A hydraulic cylinder balances a robot's arm. At each end it needs an eye that holds a bearing on a fixed pin, so 800 a year are wanted.

The bearing is a sealed spherical roller bearing, 40 × 80 × 28, which must be held in both directions and be replaceable. Measured from the bearing's middle along the pin, the nearest neighbour stands 20 mm away on one side and 31 mm on the other. The cylinder's pull must pass through that middle. Its end is a stud, M24 × 2, engaging 28 mm; at one end a lock nut, 36 across flats, tightens against the eye.

The pull is 41 kN standing and 52 kN in a fast stroke, always in tension, and the eye turns on its pin, by some 20° at one end and 165° at the other. Outdoor transport, wet halls.

The eye is a ring that runs out in a shank, the same through its thickness, so it is plasma cut from 40 mm S355 plate. Bore, end face and thread are then machined.

The ring has a radius of 54 mm round the 80 mm bore. Both sides together leave about 1,140 mm², and 52,000 / 1,140 = 46 MPa on average, well within S355.

The bearing rests on a shoulder 3.5 mm thick and is held by a circlip, so it can be changed with pliers and a press. This puts its middle 17.5 mm from one face and 22.5 mm from the other, which clears the neighbours by 2.5 and 8.5 mm. The M24 × 2 thread is set at the same 17.5 mm, so the pull doesn't tilt the eye. It runs 2 mm beside the middle of the ring's section, and this bending adds some 13 MPa at one face: 59 MPa, still well within S355. The thread's core hole opens into the bore, on the side that the pull relieves. Its edge is deburred before the bearing goes in, and the stud ends 6 mm short of the bearing.

The shank is 44 mm wide and ends in a milled face for the lock nut. The eye is painted.

CAD program (OpenSCAD, mm):

```openscad
/*
Rod eye. x runs along the rod from the pin, and z along the pin from the face beside the shoulder: the bearing's middle is at z = 17.5.
The bearing sits between a shoulder and a circlip.
*/

$fn = 180;

eps = 0.5;

CLIP = [2.65, 83.5];  // DIN 472 groove: width, diameter
LEAD_IN = 0.5;
EYE_LENGTH = 74;
EYE_R = 54;
EYE_WIDTH = 40;
EYE_SHANK = 44;
EYE_SHOULDER = 3.5;
EYE_BEARING = [40, 80, 28];  // 22208: bore, outside diameter, width
EYE_MIDDLE = EYE_SHOULDER + EYE_BEARING[2] / 2;
EYE_CLIP = EYE_SHOULDER + EYE_BEARING[2];
SHOULDER_D = 72;
STUD = [24, 2, 28];  // diameter, pitch, length
DRILL_POINT = 140;

// A bore up from z = 0, with a lead-in at its mouth.
module bore(d, high, lead = 0) {
    r = d / 2;
    rotate_extrude()
        polygon([[0, 0], [r, 0], [r, high - lead], [r + lead, high],
                 [r + lead, high + eps], [0, high + eps]]);
}

// A tapped hole down from z = 0: taps need room beneath them.
module tapped_hole(d, pitch, depth) {
    r = (d - pitch) / 2;
    deep = depth + 2 * pitch;
    rotate_extrude()
        polygon([[0, -deep - r / tan(DRILL_POINT / 2)], [r, -deep], [r, -depth],
                 [d / 2, -depth], [d / 2, 1], [0, 1]]);
}

// A ring, and the tangents from it to the shank's end.
module eye_outline() {
    hull() {
        circle(EYE_R);
        polygon([[0, 0], [EYE_LENGTH, -EYE_SHANK / 2], [EYE_LENGTH, EYE_SHANK / 2]]);
    }
}

difference() {
    linear_extrude(EYE_WIDTH) eye_outline();

    // bearing
    translate([0, 0, EYE_SHOULDER])
        bore(EYE_BEARING[1], EYE_WIDTH - EYE_SHOULDER, LEAD_IN);

    // shoulder
    translate([0, 0, -eps])
        cylinder(d = SHOULDER_D, h = EYE_SHOULDER + 2 * eps);

    // stud
    translate([EYE_LENGTH, 0, EYE_MIDDLE])
        rotate([0, 90, 0])
            tapped_hole(STUD[0], STUD[1], STUD[2] + 4);

    // circlip
    translate([0, 0, EYE_CLIP])
        cylinder(d = CLIP[1], h = CLIP[0]);
}
```
